To raise an outboard's leg, the user must first free it from the 8 mm cross pin that it is hooked to. The part wanted is the port hook together with its hand lever, 150 a year, for salt water. Take the pin's centre as datum. The hook pivots on a 5.9 mm pin 80 mm aft and 27 mm up, and the leg's tilt axis is 60 mm forward and 155 mm up. A cross bar with a 12 by 4 mm tab, centred 7 mm forward and 14 mm up, joins it to a second hook, and a spring presses on the bar with 8 to 11 N, 93 mm ahead of the pivot. An M12 index plunger, 78 mm aft and 167 mm up, must lock the lever when it has turned 6°. Astern, this hook holds 750 N.

Hook and lever turn together, so I cut them as one flat plate, 4 mm stainless 316, with no joint to work loose.

A 30 mm wide arm rises from the pivot, and pushing its top aft lifts the hook. The plunger sits 140 mm above the pivot. The spring's 11 N at 93 mm makes 1.0 N m, so about 7 N at that height is enough. A 12.5 mm hole takes the plunger's body, with 15 mm from its centre to the arm's edges for a nut to be welded on.

The hook's face is square to the leg's swing and 4.4 mm ahead of the pin's centre, so the pull astern doesn't open it. A 30° edge in front lets the pin push the hook up when the leg comes down. The bar's tab fits a 12.2 by 4.2 mm slot, which sets its place for welding.

CAD program (OpenSCAD, mm):

```openscad
// Release lever. The port claw, with an arm that rises from its pivot. x points aft, y up and z to port; the cross pin, here called the trim pin, has its centre at (30, -115).

$fn = 96;
eps = 0.01;

TILT_AT = [-30, 40];
STEER_X = 70;
TRIM_FIRST = [30, -115];

function polar(centre, radius, angle) = centre + radius * [cos(angle), sin(angle)];

HOOK_AT = [110, -88];
HOOK_THICK = 4;
HOOK_EYE = 6.2;
HOOK_EYE_R = 12;
HOOK_REST = -103;
// throat and tip are measured from the trim pin's centre
CLAW_THROAT = 4.4;
CLAW_TIP = 2.5;
CLAW_LEAD_IN = 30;
CLAW_LEAD_LENGTH = 19;
CLAW_BACK = -91;
BRIDGE_X = [8, 33];
BRIDGE_TAB = [17, 29];
BRIDGE_PLAY = 0.1;
HOLD_AT = [108, 52];
HOLD_NUT_HOLE = 12.5;
LEVER_HALF = 15;

function unit(v) = v / norm(v);

// The arc that rounds corner p, between its neighbours a and b.
function corner_arc(a, p, b, radius) =
    let (
        u = unit(a - p),
        v = unit(b - p),
        half = acos(u * v) / 2,
        side = sign(cross(p - a, b - p)),
        centre = p + unit(u + v) * radius / sin(half),
        start = atan2(-u[1], -u[0]) - 90 * side,
        sweep = 180 - 2 * half,
        steps = ceil(sweep * $fn / 360)
    )
    [for (i = [0:steps]) polar(centre, radius, start + side * sweep * i / steps)];

// A polygon with a radius at each corner, given as [x, y, radius].
module outline(corners) {
    n = len(corners);
    xy = [for (c = corners) [c[0], c[1]]];
    polygon([
        for (i = [0:n - 1])
            each corner_arc(xy[(i + n - 1) % n], xy[i], xy[(i + 1) % n], corners[i][2])
    ]);
}

TRIM_LEAN = atan2(TRIM_FIRST[0] - TILT_AT[0], TILT_AT[1] - TRIM_FIRST[1]); // the way that the leg leaves the pin

// A place measured from the trim pin, along and across the leg's swing.
function by_trim_pin(aft, up) = polar(polar(TRIM_FIRST, aft, TRIM_LEAN), up, TRIM_LEAN + 90);

// A claw whose square face lies ahead of the trim pin, with a slope that leads the pin in. aft: the corners round its pivot.
module hook_plate(aft) {
    tip = [-CLAW_THROAT - 2, -CLAW_TIP];
    nose = polar(tip, CLAW_LEAD_LENGTH, 180 - CLAW_LEAD_IN);
    claw = [
        [nose[0], nose[1], 2],
        [tip[0], tip[1], 1],
        [-CLAW_THROAT, -CLAW_TIP, 0.8],
        [-CLAW_THROAT, CLAW_THROAT, 3],
        [2 * CLAW_THROAT, CLAW_THROAT, 4]
    ];
    front = by_trim_pin(nose[0], nose[1])[0];

    difference() {
        linear_extrude(HOOK_THICK)
            difference() {
                outline(concat(
                    [[front, CLAW_BACK, 6]],
                    [for (c = claw) concat(by_trim_pin(c[0], c[1]), [c[2]])],
                    aft,
                    [
                        [STEER_X, HOOK_AT[1] + HOOK_EYE_R, 30],
                        [BRIDGE_X[1], CLAW_BACK, 30]
                    ]
                ));
                translate([(BRIDGE_TAB[0] + BRIDGE_TAB[1]) / 2, HOOK_REST + HOOK_THICK / 2])
                    square([BRIDGE_TAB[1] - BRIDGE_TAB[0] + 2 * BRIDGE_PLAY, HOOK_THICK + 2 * BRIDGE_PLAY], center = true);
            }
        translate([HOOK_AT[0], HOOK_AT[1], -eps])
            cylinder(d = HOOK_EYE, h = HOOK_THICK + 2 * eps);
    }
}

front = HOLD_AT[0] - LEVER_HALF;
aft = HOLD_AT[0] + LEVER_HALF;
top = HOLD_AT[1] + LEVER_HALF;

difference() {
    hook_plate([
        [aft, HOOK_AT[1] - HOOK_EYE_R, 10],
        [aft, top, 12],
        [front, top, 12],
        [front, HOOK_AT[1] + HOOK_EYE_R, 10]
    ]);
    translate([HOLD_AT[0], HOLD_AT[1], -eps])
        cylinder(d = HOLD_NUT_HOLE, h = HOOK_THICK + 2 * eps);
}
```
